Design the panel that shuts the front of a robot's power electronics bay against dust and wheel spray. Heights are above the floor; widths are from the centre line.

1. The bay's floor has its top at 39 mm, and the roof's underside is at 212 mm.
2. Up to 112 mm high, the panel stands between two side walls whose inner faces are at ±125 mm. Above that it may lap over two steel ears, which reach out to ±170 mm.
3. The ears have M6 threads at ±152 mm, at heights of 140 and 184 mm. The same screws hold a steel charging bracket in front of the panel, so the panel is clamped between bracket and ears.
4. Two 5 mm charging leads pass through, 15 mm right at 183 mm and 15 mm left at 141 mm, seen from the front. Their grommets need 16 mm holes.
5. An M12 sensor, held by two nuts, sits on the centre line at 100 mm.

We need 200 a year.

The panel closes an opening and holds one light sensor. The charging bracket's push only squeezes it against the ears, so thin sheet will do. I use 2 mm aluminium 5052-H32, laser-cut flat and left bare, since it doesn't rust in spray.

The outline is a broad T. The lower part is 248 mm wide and slips between the side walls with 1 mm each side. Above 114 mm it widens to 336 mm to cover the ears and share the bracket's four screws, so it needs no fixings of its own. It stops 1 mm short of the floor and the roof, which lets it go into a welded frame without fitting. By itself that play leaves a 1 mm slit along the floor, the roof and both side walls, which lets in dust and spray. So once the panel is screwed on, the slit is filled from the front with a bead of MS polymer sealant. To take the panel off, one cuts the bead with a knife, and lays a new one afterwards.

The ear holes are 6.6 mm for M6. Two 16 mm holes take the lead grommets, and a 12.5 mm hole takes the sensor, whose nuts clamp the sheet. All corners have a 2 mm radius.

The part in FreeCAD (millimetres):

```python
"""Bay panel. Shuts the power bay's front, between the ears and the charge bracket, and carries the dock sensor; its origin lies on the centre line, 162 mm above the floor, on the face that meets the ears; x points right as seen from the front, y up and z out to the front"""

import FreeCAD as App
import Part
from FreeCAD import Vector

SIDES = (-1, 1)
CLEAR = {3: 3.4, 4: 4.5, 5: 5.5, 6: 6.6, 8: 9, 10: 11}  # clearance holes, ISO 273
PLATE = 6
PANEL = 2  # aluminium covers
GROUND = 33
CHARGE_Z = 162
STRIP_SCREW = (56, 21)
GROMMET_HOLE = 16
TOP_Z = 212
FLOOR_TOP = GROUND + PLATE
BAY_Y = 125
WALL_Y = BAY_Y + PLATE
GUSSET_Z = 112
EAR_W = 39
EAR_SCREW_Y = 152
EAR_SCREW_Z = (140, 184)
DOCK_SENSOR_Z = 100
DOCK_SENSOR_D = 12


def opposite(points):
    """The points, and the same again turned half a turn about the origin."""
    return [*points, *[(-x, -y) for x, y in points]]


def holes(points, d):
    """Round holes through the panel, as cylinders to cut."""
    return [Part.makeCylinder(d / 2, PANEL + 2, Vector(x, y, -1)) for x, y in points]


EAR_HOLES = [(s * EAR_SCREW_Y, z - CHARGE_Z) for s in SIDES for z in EAR_SCREW_Z]
END_PLATE_W = 2 * (WALL_Y + EAR_W) - 4
CHARGE_LEADS = opposite([(15, STRIP_SCREW[1])])

# 1 mm short of floor, roof and side walls; a bead of sealant fills the slit after fitting
half = [(BAY_Y - 1, FLOOR_TOP + 1), (BAY_Y - 1, GUSSET_Z + 2), (END_PLATE_W / 2, GUSSET_Z + 2), (END_PLATE_W / 2, TOP_Z - 1)]
outline = [Vector(y, z - CHARGE_Z, 0) for y, z in half] + [Vector(-y, z - CHARGE_Z, 0) for y, z in half[::-1]]
panel = Part.Face(Part.makePolygon(outline + outline[:1])).extrude(Vector(0, 0, PANEL))
corners = [e for e in panel.Edges if abs(e.CenterOfMass.z - PANEL / 2) < 1e-6]
panel = panel.makeFillet(2, corners)
panel = panel.cut(
    holes(EAR_HOLES, CLEAR[6])
    + holes(CHARGE_LEADS, GROMMET_HOLE)
    + holes([(0, DOCK_SENSOR_Z - CHARGE_Z)], DOCK_SENSOR_D + 0.5)
)

result = panel
Part.show(result)
```
